This open tub is the chassis of a pool robot, 12,000 a year, used in chlorinated water and sun and lifted full of water with 250 N. With x rearward from the middle, y across and z up from the pool floor, 92 mm rollers turn at (x, z) −197, 46 and 195, 46; side frames at y ±140.5 have sockets 8.9 wide and 7.5 deep for 4.2 screws at −125, 30; −125, 76; 70, 28; 70, 110 and 140, 119; and 18 mm shanks pass both sides at 117.7, 94.5 and the far side, +y, at 113.5, 47. A sealed box stands at z 20 on screws at x 0 and 76, y ±91, a basket's 36 × 186 mouth sits round the intake at x −85, the shell joins at z 156, and a drain panel covers the rear wall from z 101 to 144, on screws at y 0 and ±80, z 136. The shell's 3.5 screws stand at (x, y) −200, ±62 and −194, ±100, driven from above, and at 92, ±131, driven from below into its bosses at z 196. The slot behind the handle bar runs from x −210 to −187 and is 90 wide; the robot hangs from it nose up. Two skirts under the floor take 2.9 screws at x −116 and −54, y 0 and ±70. The basket rests at z 22, and steel ballast at z 31 on 4.2 screws at x −25, y −65 and −115.

Sun and chlorine point to ASA, and the many seats to one injection moulding with 3 mm walls. The arches have a radius of 49, which leaves 3 round the rollers.

Ten bosses of 8.6 stand out from the sides into the frames' sockets, so the frames are located before their screws go in. Side slides form them. The shank holes are 19 wide, half a millimetre clear all round.

The underside of the floor lies at z 14. Four hollow feet rise from it to carry the box at z 20. Pegs of 8 mm on the rear two locate it, and the screws come from below. Four ribs across the floor stiffen it and stop 0.5 short of the box.

The intake is 30 × 180. Its 2.5 mm wall rises to z 40 and measures 35 × 185 outside, so the basket drops over it with 0.5 to spare. Six ports of 26 × 18 drain the tub at the rear. A lip at the seam locates the shell.

The model, in build123d:

```python
"""Hull."""

import math
from build123d import *

DRAFT = math.tan(math.radians(1))
FINE_DRAFT = math.tan(math.radians(0.6))  # bores, seats and ribs
WALL = 3  # hull and shell
THIN = 2.5  # walls of throat, handle slot and channels, and seats under screw heads
WALL_R = WALL / 2
SIDES = NEAR, FAR = -1, 1
PILOT = {2.9: 2.2, 3.5: 2.7, 4.2: 3.2}  # holes for thread-forming screws
BOSS = {2.9: 6, 3.5: 7.4, 4.2: 8.6}
REAR, FRONT, BRUSH = (152, 73), (-197, 46), (195, 46)
BOSS_END = 148
FRAME_SCREWS = [(-125, 30), (-125, 76), (70, 28), (70, 110), (140, 119)]
MODULE = 1.5
PINION_TEETH = 18
RING_TEETH = 72
PINION_ANGLE = 148  # direction from the rear axle to the drive shanks, in degrees above +x
BRUSH_MOTOR = (113.5, 47)
JOURNAL_D = 18
FLOOR_Z, WAIST_Z, WAIST_SLOPE, BAND_Z, SEAM_Z = 14, 135, 0.025, 146, 156
FLOOR_PLAN = [(-167, 0), (-166, 44), (-164, 83), (-159, 113), (-138, 133), (-90, 136), (0, 136), (90, 136), (147, 133), (190, 118)]
WAIST_PLAN = [(-188, 0), (-187, 45), (-185, 85), (-179, 116), (-153, 136), (-95, 139), (0, 139), (90, 139), (148, 135), (192, 120)]
BAND_PLAN = [(-217, 0), (-216, 48), (-214, 92), (-204, 124), (-169, 143), (-100, 149), (0, 150), (90, 149), (149, 142), (192, 121)]
SEAM_PLAN = [(-230, 0), (-229, 50), (-227, 96), (-215, 130), (-177, 151), (-100, 158), (0, 160), (90, 159), (150, 149), (198, 122)]
BOW_AXIS = Axis((-794.5, 0, 0), (0, 0, 1))  # the rear face is bowed about this line
BOW_X = 205.5
SEAM_SCREWS = [(x, s * y) for x, y in ((-200, 62), (-194, 100)) for s in SIDES]  # driven from above, in the trough behind the handle bar
TOWER_SCREWS, TOWER_Z = [(92, s * 131) for s in SIDES], 196  # reached from below, up a channel behind each side frame
HANDLE = (-210, -187, 45)  # slot behind the bar: x from, x to, half width
ARCH_R, FLUTES, FLUTE_PITCH = 49, 35, 7
INTAKE, THROAT_Z = (-100, -70, 90), 40
SKIRT_X = (-116, -54)
STRIP_SCREWS = (-70, 0, 70)
BALLAST_AT = (-25, -90)
BALLAST_Z = 31
BALLAST_HOLE = 25
DRAIN_Z = (101, 144)
DRAIN_SCREWS = (-80, 0, 80)
DRAIN_SCREW_Z = 136
DRAIN_PORTS, DRAIN_PORT_Z = [(k - 2.5) * 32 for k in range(6)], 117
BOX_Z = 20
BOX_MOUNTS = [(x, s * 91) for x in (0, 76) for s in SIDES]
SPIGOTS, SPIGOT_D, SPIGOT_H = BOX_MOUNTS[2:], 8, 2.5  # the rear mounts locate the box; the near one lies in a slot
BASKET_ROWS = [(22, -139, -36, 112), (55, -141, -35.4, 112.7), (100, -164, -34.6, 113.6), (166, -166, -33.5, 115)]


def polar(centre, radius, angle):
    return centre[0] + radius * math.cos(math.radians(angle)), centre[1] + radius * math.sin(math.radians(angle))


def bearing(a, b):
    return math.degrees(math.atan2(b[1] - a[1], b[0] - a[0]))


def centres(a, b):
    return MODULE * (a + b) / 2


def stern_x(z):
    return FLOOR_PLAN[-1][0] + (z - FLOOR_Z) * DRAFT


DRIVE_MOTOR = polar(REAR, centres(RING_TEETH, -PINION_TEETH), PINION_ANGLE)
MOTORS = [(NEAR, DRIVE_MOTOR), (FAR, DRIVE_MOTOR), (FAR, BRUSH_MOTOR)]
BASKET_Z = BASKET_ROWS[0][0]
BALLAST_SCREWS = [(BALLAST_AT[0], BALLAST_AT[1] + s * BALLAST_HOLE) for s in SIDES]
SKIRT_BOSSES = [(x, y) for x in SKIRT_X for y in STRIP_SCREWS]
STERN = Pos(stern_x(0), 0, 0) * Rot(0, 1, 0) * Plane.YZ.location  # on the hull's rear wall: x across, y up, z outward


def axial(side, centre=(0, 0), angle=0):
    """The place of a piece on a cross axle: its z points outward, its x stands at that angle above the horizontal."""
    return Pos(centre[0], 0, centre[1]) * Rot(-90 * side, 0, 0) * Rot(0, 0, -side * angle)


def turned(*profile):
    """A profile of (radius, z), revolved about z."""
    with BuildPart() as body:
        with BuildSketch(Plane.XZ):
            Polygon(*profile, align=None)
        revolve(axis=Axis.Z)
    return body.part


def cone(d, start, end, draft=DRAFT):
    """A round of diameter d at start, narrowing toward end by its draft."""
    return turned((0, start), (d / 2, start), (d / 2 - abs(end - start) * draft, end), (0, end))


def boss(screw, tip, root):
    return cone(BOSS[screw], tip, root, -FINE_DRAFT)


def pilot(screw, mouth, end):
    """A hole for a thread-forming screw, with its lead-in; blind, but for those of the skirts, which run through their bosses."""
    way, r = math.copysign(1, end - mouth), PILOT[screw] / 2 + 0.05
    return turned((0, mouth - way), (r + 0.45, mouth - way), (r + 0.45, mouth), (r, mouth + way * 0.6), (r - abs(end - mouth) * FINE_DRAFT, end), (0, end))


def panel(x0, x1, y0, y1, r, z, slope=0.0):
    """A rectangle with corner radius r at height z, rising along x by slope."""
    with BuildSketch() as sketch:
        with Locations(((x0 + x1) / 2, (y0 + y1) / 2)):
            RectangleRounded(x1 - x0, y1 - y0, r) if r else Rectangle(x1 - x0, y1 - y0)
    return (Pos(0, 0, z) * Rot(0, -math.degrees(math.atan(slope)), 0) * sketch.sketch).wire()


def ruled(*sections):
    return Solid.make_loft(list(sections), ruled=True)


def block(x0, x1, y0, y1, start, end, r=0, draft=DRAFT):
    """A block of these sizes at start, narrowing toward end by its draft."""
    t = abs(end - start) * draft
    return ruled(panel(x0, x1, y0, y1, r, start), panel(x0 + t, x1 - t, y0 + t, y1 - t, r and r - t, end))


def rib(a, b, tip, root, thick=1.5):
    return Pos(*a) * Rot(0, 0, bearing(a, b)) * block(0, math.dist(a, b), -thick / 2, thick / 2, tip, root, draft=-FINE_DRAFT)


def outline(half, z, slope=0.0, inset=0.0, back=210.0):
    """The curve round the body from one rear corner to the other, moved in by inset and ending at x = back."""
    points = [Vector(x, -y) for x, y in half[:0:-1]] + [Vector(x, y) for x, y in half]
    steps = [0, 5, 11, 20, 30, 37.5, 42, 45.5, 50, 55]
    steps += [110 - t for t in steps[-2::-1]]
    line = Edge.make_spline(points, parameters=steps).geom_adaptor()
    ways = [Vector(*line.DN(t, 1).Coord()).normalized() for t in steps]
    points = [p + Vector(w.Y, -w.X) * inset for p, w in zip(points, ways)]
    for k in (0, -1):
        points[k] += ways[k] * ((back - points[k].X) / ways[k].X)
    return Edge.make_spline([(p.X, p.Y, z + slope * p.X) for p in points], parameters=steps)


def section(half, z, slope=0.0, inset=0.0, back=210.0, bow=0.0):
    """That outline, closed across the rear by a bow."""
    side = outline(half, z, slope, inset, back)
    a, b = side @ 1, side @ 0
    return Wire([side, Edge.make_spline([a, (back + bow, 0, a.Z), b], parameters=[0, 1, 2])])


def seam(z, inset):
    radius = BOW_X - BOW_AXIS.position.X
    bow = SEAM_PLAN[-1][1] ** 2 / (2 * radius)
    return section(SEAM_PLAN, z, 0, inset, BOW_X - bow - inset * 0.7, bow - inset * 0.3)


def creases(body, keep):
    """The edges at which two faces meet at over 20 degrees, and whose box is one to keep."""
    normals = {}
    for face in body.faces():
        for edge in face.edges():
            normals.setdefault(edge, []).append(face.normal_at(edge @ 0.5))
    return [edge for edge, n in normals.items() if n[0].get_angle(n[-1]) > 20 and keep(edge.bounding_box())]


def arches(radius):
    """The room that the hull leaves for both brushes."""
    with BuildPart() as room:
        with BuildSketch(Plane.XZ):
            for (x, z), way in ((FRONT, 1), (BRUSH, -1)):
                on = lambda angle: polar((x, z), radius, 90 - way * angle)
                with BuildLine():
                    ThreePointArc(on(0), on(45), on(87))
                    Polyline(on(87), (on(87)[0] + way * on(87)[1] * 3 * DRAFT, 0), (x - way * 60, 0), (x - way * 60, z + radius), on(0))
                make_face()
        extrude(amount=200, both=True)
    return room.part


def hull_body(wall=0.0):
    lift = 0.6 * wall
    waist_back = stern_x(WAIST_Z + lift) / (1 - WAIST_SLOPE * DRAFT)
    sections = [section(FLOOR_PLAN, FLOOR_Z + wall, 0, wall, stern_x(FLOOR_Z + wall) - wall),
                section(WAIST_PLAN, WAIST_Z + lift, WAIST_SLOPE, wall, waist_back - wall),
                section(BAND_PLAN, BAND_Z + lift, 0, wall, stern_x(BAND_Z + lift) - wall)]
    top = [seam(SEAM_Z - 0.6, 3.5), seam(SEAM_Z + 4, 3.4)] if wall else [seam(SEAM_Z - 2, 0.2), seam(SEAM_Z, 0)]
    return ruled(*sections, *top) - arches(ARCH_R + wall)


def flutes():
    """Fine upright beads on the hull's front wall."""
    low, high = outline(FLOOR_PLAN, FLOOR_Z).geom_adaptor(), outline(WAIST_PLAN, WAIST_Z, WAIST_SLOPE).geom_adaptor()
    for k in range(FLUTES):
        t = 55 + (k - FLUTES // 2) * FLUTE_PITCH / 9.6
        a, b, way = Vector(low.Value(t)), Vector(high.Value(t)), Vector(*high.DN(t, 1).Coord()).normalized()
        yield Solid.make_cylinder(1.5, (b - a).length * 0.27 + 1.2, Plane(a + (b - a) * 0.73 + Vector(way.Y, -way.X) * 0.9, z_dir=b - a))


def handle_slot(grow, start, end):
    return block(HANDLE[0] - grow, HANDLE[1] + grow, -HANDLE[2] - grow, HANDLE[2] + grow, start, end, 10 + grow, -DRAFT)


def drain_ports():
    return [STERN * Pos(y, DRAIN_PORT_Z) * block(-13, 13, -9, 9, -WALL - 1, 80, 3, -DRAFT) for y in DRAIN_PORTS]


def drain_screw_holes():
    return [STERN * Pos(y, DRAIN_SCREW_Z) * cone(3.3, -WALL - 1, 80, -DRAFT) for y in DRAIN_SCREWS]


def shank_holes(side):
    return [axial(s, centre) * cone(JOURNAL_D + 1, 130, 220, -DRAFT) for s, centre in MOTORS if s == side]


def channels(grow, start, end):
    """The driver's way up the hull's side to each tower."""
    return [Pos(x, y) * Rot(0, 0, math.copysign(90, y)) * block(-4.3 - grow, 9 + grow, -4.3 - grow, 4.3 + grow, start, end, 4.2 + grow, -DRAFT) for x, y in TOWER_SCREWS]


x0, x1, half = INTAKE
waist = lambda box: DRAIN_Z[0] < box.min.Z and box.max.Z < BAND_Z and box.size.X > 100
with BuildPart() as room:
    add(hull_body(WALL))
    fillet(creases(room.part, waist), WALL_R + WALL)
    add(block(x0 - THIN, x1 + THIN, -half - THIN, half + THIN, THROAT_Z, FLOOR_Z, 4 + THIN, -DRAFT), mode=Mode.SUBTRACT)  # intake throat
    add(channels(THIN, SEAM_Z, FLOOR_Z), mode=Mode.SUBTRACT)
    fillet(creases(room.part, lambda box: box.size.Z > 100 and box.size.X < 10), WALL_R)  # up both channels
    fillet(creases(room.part, lambda box: box.max.Z < DRAIN_Z[0] and abs(box.max.Z - THROAT_Z) > 1), WALL_R)  # round the floor and both arches
    fillet(creases(room.part, lambda box: SEAM_Z - 1 < box.min.Z and box.max.Z < SEAM_Z - 0.1 and box.size.X > 100), WALL_R)  # under the lip
    with BuildPart(mode=Mode.SUBTRACT):
        add(handle_slot(THIN, SEAM_Z, 110))
        with Locations(*SEAM_SCREWS):
            add(boss(3.5, SEAM_Z, 130))
        with Locations(*BOX_MOUNTS):
            add(cone(14.5, BOX_Z, FLOOR_Z, -5 * DRAFT))
        with Locations(*SKIRT_BOSSES):
            add(boss(2.9, BASKET_Z, FLOOR_Z))
        with Locations(*BALLAST_SCREWS):
            add(boss(4.2, BALLAST_Z, FLOOR_Z))
        add([rib((x, -137), (x, 137), BOX_Z - 0.5, FLOOR_Z) for x in (18, 58, 98, 128)])
with BuildPart() as hull:
    add(hull_body())
    fillet(creases(hull.part, waist), WALL_R)
    add(ruled(seam(SEAM_Z - 1, 1.9), seam(SEAM_Z + 2, 2.1)))  # lip that locates the shell
    add(list(flutes()))
    with Locations(*(axial(side, centre) for side in SIDES for centre in FRAME_SCREWS)):
        add(boss(4.2, BOSS_END, 130))
    add(room.part, mode=Mode.SUBTRACT)
    with Locations(*SPIGOTS):
        add(cone(SPIGOT_D, BOX_Z, BOX_Z + SPIGOT_H))
    add(block(x0, x1, -half, half, THROAT_Z + 1, FLOOR_Z - 1, 4, -DRAFT), mode=Mode.SUBTRACT)
    add(handle_slot(0, SEAM_Z + 1, 100), mode=Mode.SUBTRACT)
    with Locations(*(axial(side, centre) for side in SIDES for centre in FRAME_SCREWS)):
        add(pilot(4.2, BOSS_END, BOSS_END - 11.2), mode=Mode.SUBTRACT)
    with Locations(*SEAM_SCREWS):
        add(pilot(3.5, SEAM_Z, SEAM_Z - 15), mode=Mode.SUBTRACT)
    with Locations(*TOWER_SCREWS):
        add(cone(12, TOWER_Z, SEAM_Z - 1, -FINE_DRAFT))
        add(cone(7.2, TOWER_Z - THIN, SEAM_Z - 4, -FINE_DRAFT) + cone(4, TOWER_Z + 1, TOWER_Z - 4, 0), mode=Mode.SUBTRACT)
    add(channels(0, SEAM_Z - THIN, FLOOR_Z - 1), mode=Mode.SUBTRACT)
    with Locations(*BOX_MOUNTS):
        add(cone(9, BOX_Z - THIN, FLOOR_Z - 1, -5 * DRAFT) + cone(4.6, BOX_Z + SPIGOT_H + 1, FLOOR_Z, 0), mode=Mode.SUBTRACT)
    with Locations(*SKIRT_BOSSES):
        add(pilot(2.9, FLOOR_Z, BASKET_Z + 1), mode=Mode.SUBTRACT)
    with Locations(*BALLAST_SCREWS):
        add(pilot(4.2, BALLAST_Z, FLOOR_Z + WALL), mode=Mode.SUBTRACT)
    add([*shank_holes(NEAR), *shank_holes(FAR), *drain_ports(), *drain_screw_holes()], mode=Mode.SUBTRACT)

result = hull.part
```
